Beside a jaw's top flange stands a 30 mm tube that takes an accessory. It is welded to an upright plate on one side only, so a hard push could bend it toward the flange. This part fills the space between and backs the tube up.

- The flange is 8 mm thick, with a straight edge.
- Level with the flange's underside, the tube's axis is 49.6 mm from that edge. The tube leans 9°, its top away from the flange.
- The upright plate's face touches the tube's side, 15 mm from the axis, and runs at right angles to the flange's edge.
- Push toward the flange: about 7 kN, if the plate gives no help.
- The tube isn't welded here and must go in after this part is placed.

Sites are wet. The yearly number is 400.

I treat this as an extension of the flange: a plate of the same 8 mm, flush above and below, so it butts squarely against the edge and welds like a continuous sheet. S235, laser-cut, needs nothing further but tumbling and zinc after welding.

It is 29 mm wide, from the upright plate's face to 14 mm beyond the tube's axis, so it backs almost the full diameter. One side is welded to the upright plate and the end to the flange. The push of 7 kN over 29 × 8 mm is about 30 MPa. The leaning tube presses at the lower face, though, 4 mm below the middle of the thickness, and those 28 Nm add about 90 MPa of bending. The lower face thus sees about 120 MPa, roughly half of the 235 MPa at which S235 yields.

The other end is a hollow of 15.25 mm radius round the tube. A leaning 30 mm tube measures 15.19 mm from its axis in a level cut, so the 0.25 mm of play leaves a bare clearance at the lower face. The tube goes in, yet meets the shelf almost at once when pushed. Above that the gap widens with the lean.

CAD program (CadQuery, mm):

```python
"""Push-off shelf. Braces the socket to the top flange's edge; the origin lies on the socket's axis."""

from math import radians, tan
import cadquery as cq

INSIDE_HEIGHT, TIP_Z = 110, 15
GUIDE_H = 120
GUIDE_Z = TIP_Z + INSIDE_HEIGHT + GUIDE_H / 2
JAW_C = 122
JAW_TOP = GUIDE_Z + JAW_C / 2
MACHINE_EDGE = 339
PUSH_D = 30
PUSH_X = 297
PUSH_Z = 190
PUSH_LEAN = 9
SHELF_T, SHELF_W, SHELF_PLAY = 8, 28, 0.25
SHELF_L = MACHINE_EDGE - PUSH_X + (JAW_TOP - SHELF_T - PUSH_Z) * tan(radians(PUSH_LEAN))

socket = cq.Workplane("XY").circle(PUSH_D / 2 + SHELF_PLAY).extrude(SHELF_T)

shelf = (
    cq.Workplane("XY")
    .polyline([(PUSH_D / 4, -SHELF_W / 2), (SHELF_L, -SHELF_W / 2), (SHELF_L, PUSH_D / 2), (PUSH_D / 4, PUSH_D / 2)])
    .close()
    .extrude(SHELF_T)
    .cut(socket)
)

result = shelf
```
